Oil in an air-line oiler must stay up in its passage when the air stops. A 3 mm steel ball does this, and this part is its seat and the top end of the pickup tube. It goes into a 5.0 mm bore, 4.6 mm deep, in the underside of an aluminium body; above that a 4 mm bore guides the ball. The tube is soft polyurethane, 4 mm outside and 2.5 mm inside, hangs 56 mm down into the oil and must not drop off. Only drops of thin oil pass, at a few kPa, and the part is never removed. We build 200,000 oilers a year, each with one.

The ball needs a smooth, true seat, and the tube needs a crisp barb. Free-cutting brass gives both in one turning from bar.

The top is 5.04 mm across, so it presses into the 5.0 mm bore with 0.04 mm of interference and needs no thread or glue; a tapered end leads it in. A 6 mm flange, 1 mm thick, lands on the body and fixes the depth, which leaves 0.6 mm free above the seat.

The ball rests in a 90° cone that opens from the 1.6 mm oil hole to 3.2 mm. It touches at about 2.1 mm, well inside both edges, so a nick on either rim doesn't matter.

Below the flange a 2.7 mm spigot carries one barb of 3.1 mm. It stretches the 2.5 mm tube by a quarter, enough to hold its own light weight, and a long cone at the tip starts the tube on.

CAD program (FreeCAD, mm):

```python
"""Check seat."""

import FreeCAD as App
import Part
from FreeCAD import Vector

CHECK_D = 5
CHECK_H = 4
TIGHT = 0.04  # interference of press fits
SEAT_FLANGE, SEAT_BARB, SEAT_BARB_L, SEAT_BORE, SEAT_CONE = 6, 3.1, 6, 1.6, 3.2


def spin(*corners):
    """Revolves an outline of (diameter, height) about the z axis."""
    points = [Vector(d / 2, 0, z) for d, z in corners]
    outline = Part.Face(Part.makePolygon(points + points[:1]))
    return outline.revolve(Vector(0, 0, 0), Vector(0, 0, 1), 360)


CHECK_OUTLINE = [(SEAT_BARB - 0.8, -SEAT_BARB_L - 1), (SEAT_BARB, -SEAT_BARB_L + 1), (SEAT_BARB - 0.4, -SEAT_BARB_L + 1.4), (SEAT_BARB - 0.4, -1),
                 (SEAT_FLANGE, -1), (SEAT_FLANGE, 0), (CHECK_D + TIGHT, 0), (CHECK_D + TIGHT, CHECK_H - 0.6), (CHECK_D - 0.3, CHECK_H)]

seat = spin((SEAT_BORE, -SEAT_BARB_L - 1), *CHECK_OUTLINE, (SEAT_CONE, CHECK_H), (SEAT_BORE, CHECK_H - (SEAT_CONE - SEAT_BORE) / 2))

result = seat
Part.show(result)
```
